People push a stalled cleaning robot by a horizontal bar at its rear, and two posts hold that bar; 600 posts are needed a year. From the steel rear wall, the axis of the 25 mm bar lies 123 mm out and crosses the post's axis at right angles. On the way the post passes a 22.5 mm hole in a plastic cover, about 35 mm from the wall. An M8 nut sits behind the wall on the post's axis. With someone pushing or pulling at one end of the bar, a post takes up to 265 N along its length. Wet hands and cleaning agents reach it.

The load runs along the post, so I put one long M8 bolt through its whole length, through the bar as well, into the nut. The post is then a clamped sleeve, and the bar can neither turn nor slide.

It is turned from 6061-T6 and anodised, since hands touch it. The shank is 22 mm, the most that passes the cover's hole with 0.25 mm to spare all round, and gives the widest foot on the wall. A 9 mm bore clears the bolt.

Outside the cover the shank flares to a 37 mm head, cross-bored to 25.1 mm for the bar. That leaves about 6 mm of metal beside the bar and 6 mm beyond it, under the bolt's head. The end tapers to 24 mm, so no sharp rim meets the hand. The whole post is 141.5 mm long.

The model, in CadQuery:

```python
"""Handle post, standing on its foot: z = 0 is the wall's outer face, and the bar runs along x."""

import cadquery as cq

REAR_WALL = 235
WALL_T = 4
HANDLE_Y = 362
HANDLE_D = 25
POST_END = 18.5
CLEAR = {3: 3.4, 4: 4.5, 5: 5.5, 6: 6.6, 8: 9}

POST_L = HANDLE_Y - REAR_WALL - WALL_T

# (diameter, z)
outside = [(21, 0), (22, 0.5), (22, POST_L - 26), (37, POST_L - 12), (37, POST_L + 12), (24, POST_L + POST_END)]
inside = [(CLEAR[8], 0), (CLEAR[8], POST_L + POST_END)]

post = (
    cq.Workplane("XZ")
    .polyline([(d / 2, z) for d, z in outside + inside[::-1]])
    .close()
    .revolve(360, (0, 0, 0), (0, 1, 0))
)
bar = cq.Workplane("YZ", origin=(0, 0, POST_L)).circle(HANDLE_D / 2 + 0.05).extrude(25, both=True)

result = post.cut(bar)
```
